- Forms the visible front and sides of a shelf frame on a delivery robot, and hides the joint between frame and plastic pan. Three per robot, 600 a year.
- Datum: underside of the frame, on the centreline; y rearward, z up.
- Steel front bar: 384 long, its front face at y −308.5. Steel rear bar: its rear face at y 292, its ends at x ±226.5. Both stay joined to this part for good. So does a 1 mm steel sheet that closes the underside of the upper two frames; it lies inside the band, from z 0 to 1.
- Outside limits: x ±228.5, a column face at y −310, and the front faces of two posts at y 292.
- Four M6 screws pass from the column into the front bar at x ±45.5 and ±70.5, z 8.5. They carry 200 N.
- The pan's underside is at z 16; its sides rise from a rounded foot, 225 from the centreline. The front corners follow a 36 outside radius.
- Hands and bags brush along it; it is wiped daily.

Between the rear bar's ends and the outside limit there is 2 of room, so the band is 1.5 sheet. DC01 rolls cleanly and welds to the steel bars. The frame is then powder coated as one.

One strip goes round the front and both sides: 456 wide and 602 long, open at the rear. The two corners are rolled to 36 outside, so there is no seam where hands pass.

Hands reach the sheet's edges. The upper one lies open, and on the upper two frames the lower one too; the rear ends stop at the posts, but show beside the posts' rounded corners. A square edge can cut, and powder lies thin on it. So the upper edge is rounded to 0.5 on both sides, and the lower edge and the rear ends on the outside, before the frame is welded and coated. On the inside these stay square, for the welds to the bars and the sheet.

It is 22 high. The pan sits at z 16, so the band overlaps its foot by 6. That hides the gap.

At the front the band is clamped between column and bar. It has four 6.6 holes there, and the threads are in the bar, so the thin sheet only has to take pressure.

CAD program (CadQuery, mm):

```python
"""Tray band."""

import cadquery as cq

SIDES = (1, -1)  # left (+x), right (-x)
CLEAR = {3: 3.4, 4: 4.5, 5: 5.5, 6: 6.6, 8: 9}  # ISO 273 clearance holes
LENGTH = 680
CORNER = 36
FRONT = -LENGTH / 2
BAND_T = 1.5
COLUMN_DEEP = 30
COLUMN_BACK = FRONT + COLUMN_DEEP
SPINE_X = 58
SPINE_SCREW_X = 12.5
TRAY_W = 456
BAND_H = 22
EDGE_R = 0.5  # on the edges that hands can reach
TRAY_SHEET = 1
RAIL_H = 15
TRAY_SCREW_Z = TRAY_SHEET + RAIL_H / 2
POST_FRONT = 292

FRONT_BAR_X = [s * (SPINE_X + e * SPINE_SCREW_X) for s in SIDES for e in SIDES]

half = TRAY_W / 2
inner_r = CORNER - BAND_T


def in_reach(edge):
    """Whether hands can reach the edge."""
    c = edge.Center()
    if c.z > BAND_H - 0.01:
        return True
    # below the upper edge, the inside stays square for the welds
    outside = any(abs(v.X) > half - BAND_T / 2 or v.Y < COLUMN_BACK + BAND_T / 2 for v in edge.Vertices())
    return outside and (c.z < 0.01 or c.y > POST_FRONT - 0.01)


band = (
    cq.Workplane("XY")
    .moveTo(-half, POST_FRONT)
    .lineTo(-half, COLUMN_BACK + CORNER)
    .tangentArcPoint((CORNER, -CORNER), relative=True)
    .lineTo(half - CORNER, COLUMN_BACK)
    .tangentArcPoint((CORNER, CORNER), relative=True)
    .lineTo(half, POST_FRONT)
    .lineTo(half - BAND_T, POST_FRONT)
    .lineTo(half - BAND_T, COLUMN_BACK + CORNER)
    .tangentArcPoint((-inner_r, -inner_r), relative=True)
    .lineTo(-half + CORNER, COLUMN_BACK + BAND_T)
    .tangentArcPoint((-inner_r, inner_r), relative=True)
    .lineTo(-half + BAND_T, POST_FRONT)
    .close()
    .extrude(BAND_H)
    .edges()
    .filter(in_reach)
    .fillet(EDGE_R)
)

screw_holes = (
    cq.Workplane("XZ", origin=(0, COLUMN_BACK, TRAY_SCREW_Z))
    .pushPoints([(x, 0) for x in FRONT_BAR_X])
    .circle(CLEAR[6] / 2)
    .extrude(-BAND_T)
)

result = band.cut(screw_holes)
```
